An air cylinder with two parallel rods drives a punch downwards. The rods also come out at the top, and there a cross-piece between them carries the screw that limits the stroke. Please design the cross-piece.

Datum is midway between the rods, at their top ends. The rods are 10 mm in diameter, stand 23 mm left and right, and have M5 threads 12 mm deep in their ends. The stop screw is an M8 x 50 set screw on the centre line. It points down, lands on a fixed block, and is locked by a thin nut on top. Its setting must hold for months. A fixed finger guard stands 12 mm in front of the centre line, and the cross-piece passes behind it on each 16 mm stroke.

The cylinder pushes with 235 N at most, all of which the screw may have to stop. 3,600 strokes an hour, one per machine, 150 machines a year.

The cross-piece is a beam with a rod pulling at each end and the stop screw pushing up in the middle. The weakest place is the middle, where the M8 thread takes half the width. I make it 16 mm wide and 8 mm thick. The moment is 117.5 x 23 = 2,700 N mm, the section beside the thread 8 x 8² / 6 = 85 mm³, and so the stress is 32 MPa. C45 bears that for any number of strokes, and its thread lasts longer under hammering than one in aluminium. It is milled from bar and nickel-plated.

The M8 thread runs through all 8 mm, over six turns. M5 countersunk screws hold the beam on the rods, with their heads sunk into the top. At 16 mm wide the beam passes 4 mm behind the finger guard. It is 76 mm long, with 3 mm radii on the corners.

The part in build123d (millimetres):

```python
"""Stop yoke."""

from build123d import *

UP = (0, 0, 1)
DOWN = (0, 0, -1)
RIGHT = (1, 0, 0)
ORIGIN = (0, 0, 0)
CUT = Mode.SUBTRACT
CLEARANCE = {3: 3.4, 4: 4.5, 5: 5.5, 6: 6.6, 8: 9, 12: 13}
YOKE_T = 8
TWIN_RODS = (-23, 23)
YOKE_L = 76
YOKE_W = 16


def at(point, way=UP, spin=0):
    """A place whose z points along way; where way is level, its y points up."""
    across = RIGHT if abs(way[2]) > 0.999 else Vector(UP).cross(Vector(way))
    return Location(Plane(point, across, way)) * Rot(0, 0, spin)


def bosses(d, points, way, length, mode=Mode.ADD):
    with Locations(*[at(p, way) for p in points]):
        Cylinder(d / 2, length, align=(Align.CENTER, Align.CENTER, Align.MIN), mode=mode)


def holes(d, points, way, depth):
    """Drilled, reamed or, at a thread's major diameter, tapped holes."""
    bosses(d, points, way, depth, CUT)


def cones(d, end_d, points, way, depth):
    with Locations(*[at(p, way) for p in points]):
        Cone(d / 2, end_d / 2, depth, align=(Align.CENTER, Align.CENTER, Align.MIN), mode=CUT)


def countersunk(m, points, way, depth):
    holes(CLEARANCE[m], points, way, depth)
    cones(2.24 * m, m, points, way, 0.62 * m)


with BuildPart() as yoke:
    with BuildSketch():
        RectangleRounded(YOKE_L, YOKE_W, 3)
    extrude(amount=YOKE_T)
    countersunk(5, [(x, 0, YOKE_T) for x in TWIN_RODS], DOWN, YOKE_T)
    holes(8, [ORIGIN], UP, YOKE_T)

result = yoke.part
```
